This part joins a robot's claw to its turning wrist spindle and holds the claw's motor; z runs forward from the motor's front face. The spindle ends at z −40 in a 60 mm round face with four M5 threads at ±14 by ±20 mm, and the motor, 32 mm across with a 16.9 mm pilot and two M3 threads at x ±13, reaches back into the spindle's 33 mm bore, while its screw coupling of 16 mm turns ahead of it. Two claw plates lie 16.2 mm apart, each with M6 holes at x ±30, z −19 and 14, and an 8 mm dowel hole at x ±30, z −3. The plates are 6.35 mm thick and start at z −31.5; between x ±21 they are cut away up to z 9, with 7 mm corners at the rear. The claw holds 30 kg at z 245 in any roll position, outdoors, and 30 are built a year.

The load bends the spindle joint with 294×0.285 = 84 Nm. Where the screws work across 28 mm, each of two carries 84/0.028/2 = 1.5 kN, and across 40 mm 84/0.040/2 = 1.05 kN. The worst roll position lies between, 35° from the first: there one corner screw carries √(1.5² + 1.05²) = 1.8 kN, which M5 bears.

I mill it in one piece from 7075, strong and light at the arm's far end. A foot of 78 × 66 mm has a recess 60.2 mm wide and 2 mm deep that centres it on the spindle. A core of 40 × 50 mm is bored 33 mm for the motor and 17 mm ahead of it, for pilot and coupling. The four M5 holes run right through the core, so their screws go in from the front.

Two wings, 16.2 mm thick, set the distance between the plates. They carry the four M6 holes and the two dowel holes, and the M3 heads sit deep in counterbores.

CAD program (CadQuery, mm):

```python
"""Claw base. Its z axis is the roll axis; its core holds the motor, and its two wings carry the claw plates."""

import cadquery as cq

CLEAR = {3: 3.4, 4: 4.5, 5: 5.5, 6: 6.6, 8: 9.0, 10: 11.0}
DOWEL_HOLE = 7.98
SPINDLE_FACE = 116
CLAW_AT = 156
SPINDLE_BORE = 33
CLAW_GAP = 16.2
CLAW_FLANGE = 8
CLAW_TONGUE = 23
CLAW_BORE = 17
CLAW_SCREWS, CLAW_PLATE_SCREWS, CLAW_MOTOR_SCREW = [(x, y) for x in (-14, 14) for y in (-20, 20)], [(x, y) for x in (-30, 30) for y in (-19, 14)], 13
CLAW_NECK, CLAW_CORE, CLAW_WING, CLAW_DOWELS = CLAW_AT - SPINDLE_FACE, (20, 25), 39, ((-30, -3), (30, -3))
SIDES = (-1, 1)


def top(z):
    return cq.Workplane("XY", origin=(0, 0, z))


def rear(y):
    return cq.Workplane("XZ", origin=(0, y, 0))


flange, core = CLAW_FLANGE - CLAW_NECK, CLAW_CORE[0]
fillet = 7

plate = (
    top(-CLAW_NECK - 2)
    .rect(2 * CLAW_WING, 66)
    .extrude(flange + CLAW_NECK + 2)
    .edges("|Z")
    .fillet(10)
)

neck = (
    cq.Workplane("XZ")
    .moveTo(-core - 8, -CLAW_NECK)
    .lineTo(core + 8, -CLAW_NECK)
    .lineTo(core + 8, flange)
    .lineTo(core + fillet, flange)
    .tangentArcPoint((core, flange + fillet), relative=False)
    .lineTo(core, CLAW_FLANGE)
    .lineTo(-core, CLAW_FLANGE)
    .lineTo(-core, flange + fillet)
    .tangentArcPoint((-core - fillet, flange), relative=False)
    .lineTo(-core - 8, flange)
    .close()
    .extrude(CLAW_CORE[1], both=True)
)

wing_start = CLAW_BORE / 2 + 0.3
wings = (
    top(flange)
    .pushPoints([(s * (wing_start + CLAW_WING) / 2, 0) for s in SIDES])
    .rect(CLAW_WING - wing_start, CLAW_GAP)
    .extrude(CLAW_TONGUE - flange)
)

body = (
    plate.union(neck)
    .union(wings)
    .cut(top(-CLAW_NECK - 2).circle(60.2 / 2).extrude(2))
    .cut(top(-CLAW_NECK).circle(SPINDLE_BORE / 2).extrude(CLAW_NECK))
    .cut(top(0).circle(CLAW_BORE / 2).extrude(CLAW_FLANGE))
)

result = (
    body.copyWorkplane(top(CLAW_FLANGE))
    .pushPoints(CLAW_SCREWS)
    .hole(CLEAR[5], CLAW_FLANGE + CLAW_NECK)
    .copyWorkplane(top(CLAW_TONGUE))
    .pushPoints([(s * CLAW_MOTOR_SCREW, 0) for s in SIDES])
    .cboreHole(CLEAR[3], 6, CLAW_TONGUE - 7, CLAW_TONGUE)
    .copyWorkplane(rear(-CLAW_GAP / 2))
    .pushPoints(CLAW_PLATE_SCREWS)
    .hole(CLEAR[6], CLAW_GAP)
    .pushPoints(CLAW_DOWELS)
    .hole(DOWEL_HOLE, CLAW_GAP)
)
```
